This cover closes the power cable's entry on the side of a servo motor, and must stop a tug or twist on the cable from reaching the splices beneath. Positions run rearward from its front end; heights are from the body's flat side.

- Two M3 threads in the body at 11.5 mm, 10 mm either side of centre, in a wall about 5 mm thick.
- A gasket bead needs a gap of exactly 1.0 mm under the cover's walls.
- The 7 mm cable leaves forward through a rubber bush with an 8.9 mm arched section, to be squeezed to 8.6 mm, and a 1 mm collar inside.
- A ferrule crimped on the cable has a 7.8 mm barrel and a flange 10.4 wide, 8.4 high and 0.8 thick.
- Six splices, five of them live, fill the space from 7.4 to 15.3 mm, 9.2 mm wide and up to 8 mm high.
- The cover may rise 16 mm, and be 38 mm wide.
- 10,000 a year, in flame-safe form.

Live splices call for an insulating, flame-retardant cover, and 10,000 a year pays for a mould. PBT with 30% glass is stiff enough to squeeze the gasket.

The cover is 18 x 30 mm and 10 mm high, on two feet 1 mm high that set the gasket's gap. The screws clamp straight through these feet, so tightening doesn't bend the walls. Their seats lie 2.5 mm above the underside, and an M3 x 8 screw reaches 4.5 mm into the body.

The wire room is 14 x 11 mm and 8.8 high, under a 1.2 mm roof. Two pairs of ribs form a slot for the ferrule's flange, 1.1 mm wide at its mouth and narrowing with the draft to 0.8 mm at the roof, where the flange just fits. They stop pull and push, and the room's side walls stop twist. The bush's collar sits between these ribs and the 2 mm front wall.

The flanks slope down to ears 4.8 mm high. In front of the screws both are cored from below, against thick lumps that would sink. The cores follow the ears and flanks 1.5 mm inside their surface, up to 7.3 mm high. Plain cores, 4 mm wide and 4.8 mm high, would leave a lump about 4.6 mm thick between room and flank, and ears 4 mm thick. Behind the screws there is no room for a sturdy core, and round screw recesses would leave lumps over 4 mm thick. So the recesses run out through the rear end, over a floor of 2.5 mm. The thickest spots left are about 3.3 mm, where walls meet beside the screws.

CAD program (CadQuery, mm):

```python
"""Power cover. x runs rearward from its front end; z = 0 is the underside of its walls, 1 mm above the body's flat side."""

import cadquery as cq

FRONT_L = 19.5
FRAME_L = 29
FRAME_Z = FRONT_L
LEAD_Z = FRAME_Z + FRAME_L
CLEAR = {2.5: 2.9, 3: 3.4}
COVER_SCREW_AT = 6
COVER_W, COVER_EAR_H, COVER_TOP_W = 30, 4.8, 17
COVER_SCREW_SIDE, COVER_SEAT, COVER_SINK_D = 10, 2.5, 6.2
COVER_WALL, COVER_ROOM_W, COVER_ROOM_H = 2, 11, 8.8
COVER_SKIN, FLANK_IN = 1.5, 0.8  # left round the cores; a flank moved down by the first and in by the second lies 1.5 inside itself
FOOT_D, FOOT_H = 6, 1  # the screws clamp through two feet, which squeeze the gasket's bead by a fifth
POWER_Z, POWER_L, POWER_H, POWER_SHOULDER = 43, 18, 10, 12
POWER_SCREW = LEAD_Z + COVER_SCREW_AT - POWER_Z
BUSH_D = 8.6
ANCHOR_AT, ANCHOR_SLOT, ANCHOR_RIB, ANCHOR_OPEN = 4.5, 1.1, 0.85, 8.3  # two pairs of ribs trap the ferrule's flange against pull and push; the room's side walls stop twist


def arch(x, width):
    """The section of the opening for the cable bush, flat below and round above."""
    return (
        cq.Workplane("YZ", origin=(x, 0, 0))
        .moveTo(-width / 2, 0)
        .lineTo(width / 2, 0)
        .lineTo(width / 2, BUSH_D / 2)
        .threePointArc((0, BUSH_D / 2 + width / 2), (-width / 2, BUSH_D / 2))
        .close()
    )


length = POWER_L
height = POWER_H
shoulder = POWER_SHOULDER
screw = POWER_SCREW
screws = [(screw, -COVER_SCREW_SIDE), (screw, COVER_SCREW_SIDE)]

# the cores hollow the flanks and ears from below, in front of the screws
pocket = screw - COVER_SINK_D / 2 - 1.3 - COVER_WALL
core_limit = (  # they keep inside the sloping flanks and the ears
    cq.Workplane("YZ")
    .polyline([
        (COVER_TOP_W / 2 - FLANK_IN, height - COVER_SKIN), (shoulder - FLANK_IN, COVER_EAR_H - COVER_SKIN),
        (COVER_W / 2, COVER_EAR_H - COVER_SKIN), (COVER_W / 2, height - COVER_SKIN),
    ])
    .close()
    .extrude(length)
)
core = (
    cq.Workplane("XY", origin=(COVER_WALL + pocket / 2, (COVER_W + COVER_ROOM_W) / 4, 0))
    .placeSketch(
        cq.Sketch().rect(pocket, (COVER_W - COVER_ROOM_W) / 2 - 2 * COVER_SKIN).vertices().fillet(0.8)
    )
    .extrude(COVER_ROOM_H - COVER_SKIN, taper=2)
    .cut(core_limit)
)

# sloping flanks over two ears
flank = (
    cq.Workplane("YZ")
    .polyline([(COVER_TOP_W / 2, height), (shoulder, COVER_EAR_H), (COVER_W / 2, COVER_EAR_H), (COVER_W / 2, height)])
    .close()
    .extrude(length)
)
cover = (
    cq.Workplane("XY", origin=(length / 2, 0, 0))
    .placeSketch(cq.Sketch().rect(length, COVER_W).vertices().fillet(1.5))
    .extrude(height, taper=1)
    .cut(flank)
    .cut(flank.mirror("XZ"))
    .faces(">Z")
    .edges("|X")
    .fillet(2)
)

# room for the wires, with the ribs that trap the ferrule's flange
ribs = [
    (ANCHOR_AT + i * (ANCHOR_SLOT + ANCHOR_RIB) / 2, j * (ANCHOR_OPEN + COVER_ROOM_W) / 2)
    for i in (-1, 1)
    for j in (-1, 1)
]
room = (
    cq.Sketch()
    .push([(length / 2, 0)])
    .rect(length - 2 * COVER_WALL, COVER_ROOM_W)
    .reset()
    .vertices()
    .fillet(0.5)
    .reset()
    .push(ribs)
    .rect(ANCHOR_RIB, COVER_ROOM_W, mode="s")
    .reset()
)
cover = cover.cut(cq.Workplane("XY").placeSketch(room).extrude(COVER_ROOM_H, taper=1))
cover = cover.cut(arch(0, BUSH_D).extrude(COVER_WALL + 0.5))
cover = cover.cut(core).cut(core.mirror("XZ"))

feet = cq.Workplane("XY").pushPoints(screws).circle(FOOT_D / 2).extrude(-FOOT_H, taper=3)
cover = cover.union(feet)

# screw recesses, which run out through the rear end and leave no lump there
recesses = (
    cq.Workplane("XY", origin=(0, 0, height))
    .pushPoints([(length, -COVER_SCREW_SIDE), (length, COVER_SCREW_SIDE)])
    .slot2D(2 * (length - screw) + COVER_SINK_D, COVER_SINK_D)
    .extrude(COVER_SEAT - height, taper=1)
)
cover = cover.cut(recesses)

holes = (
    cq.Workplane("XY", origin=(0, 0, -FOOT_H))
    .pushPoints(screws)
    .circle(CLEAR[3] / 2)
    .extrude(FOOT_H + height)
)
cover = cover.cut(holes)

result = cover
```
